A pallet shuttle shows its state by two green lamps at each end, so we need 800 lamp fronts a year. The light must look even from the lane's mouth, though it comes from two rows of small LEDs on a board 15 mm behind the part.

The end panel is 3 mm steel. Its opening is a trapezoid 36 mm high, 220 mm wide at the top and 164 mm at the bottom, with 2.5 mm corners. The face should be flush, with nothing for a pallet to catch.

From the opening's centre, four M4 studs stand behind the panel at ±70 mm across and ±27 mm up. Their welded feet are 5.5 mm across and 1 mm high. Spacers 10 mm across press on the part from behind. It sees drips, dust and -10 to +40 °C.

To sit flush and still be held from behind, the lens is stepped. A 3 mm high trapezoid fills the panel's thickness, and a 3 mm flange lies behind it. The trapezoid is 0.3 mm smaller all round, so it drops in without forcing the painted edge.

Green opal acrylic spreads the light of the separate LEDs. The outline is laser-cut from sheet, then the step is milled. At 800 a year I prefer that to paying for a moulding tool.

The flange is 230 x 68 mm. It laps the opening by 7.6 mm at the rounded top corners and 16 mm above and below, where the studs stand. Its four holes are 7 mm, so they pass over the studs' 5.5 mm feet and the flange lies flat on the panel. The 10 mm spacers still have a rim to press on.

The part in FreeCAD (millimetres):

```python
"""Lens. The trapezoid fills the panel's opening; the flange lies behind it."""

import math

import FreeCAD as App
import Part
from FreeCAD import Vector

SKIN = 3  # the end panel's thickness
LAMP_TOP, LAMP_BOTTOM, LAMP_H, LAMP_R = 220, 164, 36, 2.5
LAMP_STUDS = [(u, v) for u in (-70, 70) for v in (-27, 27)]
LENS_FLANGE, LENS_T, LENS_PLAY = (230, 68), 3, 0.3
STUD_HOLE = 7


def holes(part, d, places):
    """Holes right through the part in hand."""
    box = part.BoundBox
    drills = [Part.makeCylinder(d / 2, box.ZLength + 2, Vector(x, y, box.ZMin - 1)) for x, y in places]
    return part.cut(drills)


def round_corners(prism, radius):
    """Round the upright edges of a prism."""
    return prism.makeFillet(radius, [e for e in prism.Edges if e.BoundBox.ZLength > prism.BoundBox.ZLength / 2])


def trapezoid(height, play=0.0):
    """Prism on the outline of a lamp, less a play all round."""
    slope = (LAMP_TOP - LAMP_BOTTOM) / 2 / LAMP_H
    y = LAMP_H / 2 - play
    middle = (LAMP_TOP + LAMP_BOTTOM) / 4 - play * math.hypot(1, slope)
    bottom, top = middle - slope * y, middle + slope * y
    outline = Part.makePolygon([
        Vector(-bottom, -y, 0),
        Vector(bottom, -y, 0),
        Vector(top, y, 0),
        Vector(-top, y, 0),
        Vector(-bottom, -y, 0),
    ])
    prism = Part.Face(outline).extrude(Vector(0, 0, height))
    return round_corners(prism, LAMP_R - play)


boss = trapezoid(SKIN, LENS_PLAY)
width, depth = LENS_FLANGE
flange = round_corners(Part.makeBox(width, depth, LENS_T, Vector(-width / 2, -depth / 2, -LENS_T)), 5)
lens = flange.fuse(boss).removeSplitter()
lens = holes(lens, STUD_HOLE, LAMP_STUDS)

result = lens
Part.show(result)
```
